A cleaning robot's side doors are held by magnets, and this part is the post that they shut against, hanging from a steel deck in a damp, often splashed space. Measured from the deck's underside and from the plane where the magnets land, it meets two M4 threads in the deck 12 and 24 mm inboard, two 10 mm magnets centred 16 and 84 mm down, and between them, 50 mm down, a tapered plastic peg about 4 mm thick that reaches 7 mm past the plane. A hand pushing the door shut puts up to 50 N on the lower magnet, a drawer slides out 13 mm to one side of the peg's centre line, nothing may hang lower than 100 mm, and 6,000 are needed a year.

The magnets need steel to hold on, so I make the post itself the striker: an L of 3 mm S355, laser-cut, folded once and powder-coated against the damp.

The leg is 16 mm wide. That covers the 10 mm magnets and leaves 5 mm beside the drawer. It ends 94 mm below the deck, 5 mm past the lower magnet, with its corners rounded to 5 mm. The upper magnet begins 11 mm down, clear of the bend, so it lies on flat metal.

Across the flange's first screw hole, 50 N on a lever of 82.5 mm gives 50 × 82.5 / 17.3 = 239 MPa, about two thirds of the yield strength.

The peg's hole is 4.6 mm. It locates the door, and the magnets only have to pull. Two 4.5 mm holes in the flange, drilled after folding, take the deck screws.

The model, in CadQuery:

```python
"""Door jamb. z is the height above the floor: the deck's underside lies at z = 142. The magnets land on the plane x = 218, and inboard is toward smaller x."""

import cadquery as cq

CLEAR = {3: 3.4, 4: 4.5, 5: 5.5, 6: 6.6}  # clearance holes
JAMB_X, JAMB_W, JAMB_FOOT_Z, JAMB_SCREW_XS = 218, 16, 48, (194, 206)  # each door shuts on two steel jambs
PEG_Z = 92
PEG_D = 4
DECK_Z = 142
BRACKET_T = 3

x, z = JAMB_X - BRACKET_T, DECK_Z - BRACKET_T
end_x = JAMB_SCREW_XS[0] - 7
jamb = (
    cq.Workplane("XZ")
    .polyline([(JAMB_X, JAMB_FOOT_Z), (JAMB_X, DECK_Z), (end_x, DECK_Z), (end_x, z), (x, z), (x, JAMB_FOOT_Z)])
    .close()
    .extrude(JAMB_W / 2, both=True)
)
jamb = jamb.edges("|Y").edges(cq.selectors.NearestToPointSelector((x, 0, z))).fillet(BRACKET_T)
jamb = jamb.edges("|Y").edges(cq.selectors.NearestToPointSelector((JAMB_X, 0, DECK_Z))).fillet(2 * BRACKET_T)
jamb = jamb.edges("|X and <Z").fillet(5)
jamb = (
    jamb.faces(">Z")
    .workplane(origin=(0, 0, DECK_Z))
    .pushPoints([(at, 0) for at in JAMB_SCREW_XS])
    .hole(CLEAR[4], 2 * BRACKET_T)
)
jamb = jamb.faces(">X").workplane(origin=(JAMB_X, 0, PEG_Z)).hole(PEG_D + 0.6, 2 * BRACKET_T)

result = jamb
```
